Where the cables of a robot arm enter the wrist, dust and oil mist must be kept out of the forearm. The seal turns with the wrist and the cables, so nothing slides on it.

- Room: a round pocket Ø60, 14.5 mm deep, closed by the gear unit's flat face. The end of a cable tube, Ø33, stands 4 mm out of that face. Round the tube a circlip lies on the face, 1.2 mm thick and Ø38.5 without its lugs.
- The cables come through a 28 mm bore in that face and leave by a 30 mm hole in the pocket's floor, both central.
- They arrive packed, with centres from the axis in mm: Ø8 at (3.5, −4.5) and (4.5, 3.5); Ø6 at (−2, 6.5), (−3.5, −5.5) and (−6.5, −0.5); Ø5 at (−1, 0).
- Each cable must be sealed separately.
- Number needed: 400 a year.

Closed-cell foam seals uneven gaps at low force, and of nitrile rubber it withstands oil; EPDM foam would swell. It is cut by water jet from 20 mm sheet, which needs no tool. A laser won't do, for nitrile foam mostly contains PVC, which gives off hydrogen chloride when it burns.

In the 14.5 mm pocket the disc is squeezed by 27%, and by nearly half over the tube's end, so it bears on both faces. It is cut 61 mm across for a 60 mm pocket and presses lightly on the wall as well.

Packed cables touch, and no foam would reach between them. The six holes therefore keep the bundle's pattern but stand 1.5 times as far from the axis. That leaves at least 2.7 mm of foam between neighbours. The outermost hole edge lies 13.2 mm from the axis, still inside the 28 mm bore, so no cable is bent over a rim. Each hole has its cable's own diameter.

The disc is delivered unslit. The fitter cuts from the rim to the holes when the harness already has its plugs.

The model, in OpenSCAD:

```openscad
// Wrist seal.

$fn = 96;
eps = 0.01;

WRIST_SEAL_D = 60;
FOAM = 20;

// diameter, and place in the packed bundle that goes through axis 4
WRIST_LEADS = [
    [8, [3.5, -4.5]],   // motor 5
    [6, [-2, 6.5]],     // encoder 5
    [8, [4.5, 3.5]],    // motor 6
    [6, [-3.5, -5.5]],  // encoder 6
    [5, [-1, 0]],       // gripper
    [6, [-6.5, -0.5]],  // air
];
WRIST_SEAL_SPOTS = [for (lead = WRIST_LEADS) 1.5 * lead[1]];

module outline(side, radius) {
    offset(r = radius, $fn = 192)
        square(side - 2 * radius, center = true);
}

module cable_holes() {
    for (k = [0 : len(WRIST_LEADS) - 1])
        translate([WRIST_SEAL_SPOTS[k].x, WRIST_SEAL_SPOTS[k].y, -eps])
            cylinder(d = WRIST_LEADS[k][0], h = FOAM + 2 * eps);
}

difference() {
    linear_extrude(height = FOAM)
        outline(WRIST_SEAL_D + 1, WRIST_SEAL_D / 2);
    cable_holes();
}
```
